The screw that holds a robot's head is reached through a hole in the head's top. That hole needs a cover which looks like a raised ridge and can be taken off for service.

Interfaces, from the head's pan axis, in mm:
- The hole is on the axis, 4.8 in diameter and 18.5 deep.
- It opens into a groove 9.4 wide and 1 deep, which runs from front to rear.
- A connector's notch ends 14 ahead of the axis, and the cover must leave it free.
- The head's rear face is 5.1 behind the axis.

The cover carries no load, but fingers will touch it. It should match the head, which is a white print. Make one a year.

To match the head, the ridge is printed too, in white PLA. It lies top down on the printer, so its peg points up and needs no support.

The bar is 9 mm wide, which leaves 0.2 mm a side in the groove. It is 19.1 mm long, from the connector's notch to the head's rear face. Of its 4 mm height, 1 mm lies in the groove and 3 mm stands proud as the ridge. The upper edges are chamfered 0.8 mm for fingers.

The groove stops it from turning but not from sliding along, so a round peg stands in the screw's hole. It is 4.4 mm in diameter, again 0.2 mm a side, and 3 mm long, with a 0.4 mm lead-in. The peg holds the place while a spot of low-temperature hot glue sets. That glue lets go with alcohol, so the cover can still be prised out.

The model, in FreeCAD:

```python
"""Head ridge. The origin is on the pan axis, in the underside. Its peg stands in the driver's way."""

import FreeCAD as App
import Part
from FreeCAD import Vector

LEAD_IN = 0.4
HEAD_D = 23.5
RIDGE_W = 9
RIDGE_H = 3
RIDGE_EDGE = 0.8
RIDGE_SEAT = 1  # the ridge lies in a groove and covers the way to the head's screw
DRIVER_WAY = 4.8
PRINT_PLAY = 0.2
RANGER_T = 1.6
RANGER_AHEAD = 20  # from the pan axis forward to the face of the ranger, which closes the head's front
HEADER_T = 2.5
HEAD_FACE = RANGER_T - RANGER_AHEAD
WEATHER_Y = HEAD_FACE + HEADER_T + 0.5  # face of the weather sensor
HEAD_PLUG_Y = WEATHER_Y - HEADER_T / 2
XH_PLUG_T = 4.1
XH_KEY = 0.4
NOTCH_BACK = HEAD_PLUG_Y + XH_PLUG_T / 2 + XH_KEY + PRINT_PLAY

ridge = Part.makeBox(RIDGE_W, HEAD_FACE + HEAD_D - NOTCH_BACK, RIDGE_SEAT + RIDGE_H, Vector(-RIDGE_W / 2, NOTCH_BACK, 0))
top_edges = [e for e in ridge.Edges if abs(e.CenterOfMass.z - RIDGE_SEAT - RIDGE_H) < 1e-4]
ridge = ridge.makeChamfer(RIDGE_EDGE, top_edges)

peg = Part.makeCylinder(DRIVER_WAY / 2 - PRINT_PLAY, RIDGE_H, Vector(0, 0, -RIDGE_H))
tip_edges = [e for e in peg.Edges if abs(e.CenterOfMass.z + RIDGE_H) < 1e-4]
peg = peg.makeChamfer(LEAD_IN, tip_edges)

result = ridge.fuse(peg).removeSplitter()
Part.show(result)
```
